- Drives the propeller wheel of a solar toy from a tiny motor, at 12,000 rpm and at most 0.06 mN m.
- Datum: the motor's front face, with its shaft pointing forward.
- Motor shaft: 0.8 mm across, 4.6 mm long. A boss, 1.8 mm across, stands 0.5 mm off the face.
- Wheel: 31 teeth, module 0.3, 20 degrees, profile shift -0.4, 9.9 mm over the tips and 8.3 at the roots. Its axis is 6.15 mm away. Its teeth lie 2.2 to 3.7 mm forward and float by 0.2 mm each way.
- Reduction: 3.1 to 1.
- Moulded housings set the centre distance, so expect it to vary by about 0.1 mm. In its seats, the wheel's shaft has a further 0.05 mm of play to each side.
- Ribs stand 2.3 mm to each side of the axis, just ahead of the motor.
- A child presses it on by hand; it mustn't slip.
- 500,000 a year, dry running.

With a 31-tooth wheel and a ratio of 3.1, the pinion has 10 teeth. Standard teeth would be undercut at that number, so the profile is shifted outward by 0.4 module. The tips are 3.78 mm across, which leaves 0.12 mm to the wheel's roots, and with 0.09 mm of backlash the teeth run from 0.07 mm under the centre distance to 0.22 mm over. Where a housing is 0.1 mm under, the teeth push the wheel's shaft out by the missing 0.03 mm, within its 0.05 mm of play.

The tooth load is only 0.06 mN m / 1.5 mm = 0.04 N. Acetal runs dry and quietly, and moulding makes such small teeth cheaply.

The teeth are 3 mm long, twice the wheel's width, so float never uncovers them. A plain collar, 3.88 mm across and 0.9 mm long, faces the motor and takes the gate, clear of the teeth. It fits between the ribs.

The bore has six equal flats, tight by 0.04 mm, which centre the pinion on the shaft. About 0.6 mm of wall remains under the teeth.

The model, in CadQuery:

```python
"""Pinion. z = 0 is the collar's face, 0.7 mm ahead of the motor's front face; +z points forward."""

import math
import cadquery as cq

SHAFT_PRESS = 0.04  # of the pinion on the motor's steel shaft
MOTOR_SHAFT_D = 0.8
MODULE = 0.3
PINION_TEETH = 10
SHIFT = 0.4
BACKLASH = 0.09
PINION_FACE, PINION_COLLAR = 3, 0.9
PINION_TIP, GEAR_TIP, TIP_CLEARANCE = 1.3, 1, 0.4  # in modules: deep teeth, which run from 0.07 under the centre distance to 0.22 over
PINION_COLLAR_D = MODULE * (PINION_TEETH + 2 * PINION_TIP) + 0.1


def tan(degrees):
    return math.tan(math.radians(degrees))


def polar(length, degrees):
    return (length * math.cos(math.radians(degrees)), length * math.sin(math.radians(degrees)))


def shaft_hole(d, depth, lead=0.2):
    """On a shaft all six flats bear, so that the piece runs true."""
    r = (d - SHAFT_PRESS) / 2
    corner = r / math.cos(math.radians(30))
    hole = (
        cq.Workplane("XY")
        .polyline([polar(corner, 30 + 60 * k) for k in range(6)])
        .close()
        .extrude(depth)
    )
    return hole.union(cq.Workplane(obj=cq.Solid.makeCone(r * 1.16 + lead, r * 0.9, lead + r * 0.26)))  # lead-in


def spur_gear(teeth, shift, addendum, mate_addendum, z, width):
    """Involute teeth of 20 degrees, one of them on +x."""
    pitch = MODULE * teeth / 2
    base, root, tip = pitch * math.cos(math.radians(20)), pitch - MODULE * (mate_addendum + TIP_CLEARANCE), pitch + MODULE * addendum
    thick = MODULE * (math.pi / 2 + 2 * shift * tan(20)) - BACKLASH / 2

    def half_angle(r):
        roll = math.acos(min(base / r, 1))
        return math.degrees(thick / 2 / pitch + tan(20) - math.radians(20) - math.tan(roll) + roll)

    middle = (base + tip) / 2
    at_base, at_middle, at_tip = half_angle(base), half_angle(middle), half_angle(tip)
    outline = cq.Workplane("XY", origin=(0, 0, z)).moveTo(*polar(root, -at_base))
    for k in range(teeth):
        at = k * 360 / teeth
        outline = (
            outline.lineTo(*polar(base, at - at_base))
            .threePointArc(polar(middle, at - at_middle), polar(tip, at - at_tip))
            .threePointArc(polar(tip, at), polar(tip, at + at_tip))
            .threePointArc(polar(middle, at + at_middle), polar(base, at + at_base))
            .lineTo(*polar(root, at + at_base))
            .threePointArc(polar(root, at + 180 / teeth), polar(root, at + 360 / teeth - at_base))
        )
    return outline.close().extrude(width)


result = (
    cq.Workplane("XY")
    .circle(PINION_COLLAR_D / 2)
    .extrude(PINION_COLLAR)
    .union(spur_gear(PINION_TEETH, SHIFT, PINION_TIP, GEAR_TIP, PINION_COLLAR, PINION_FACE))
    .cut(shaft_hole(MOTOR_SHAFT_D, PINION_COLLAR + PINION_FACE))
)
```
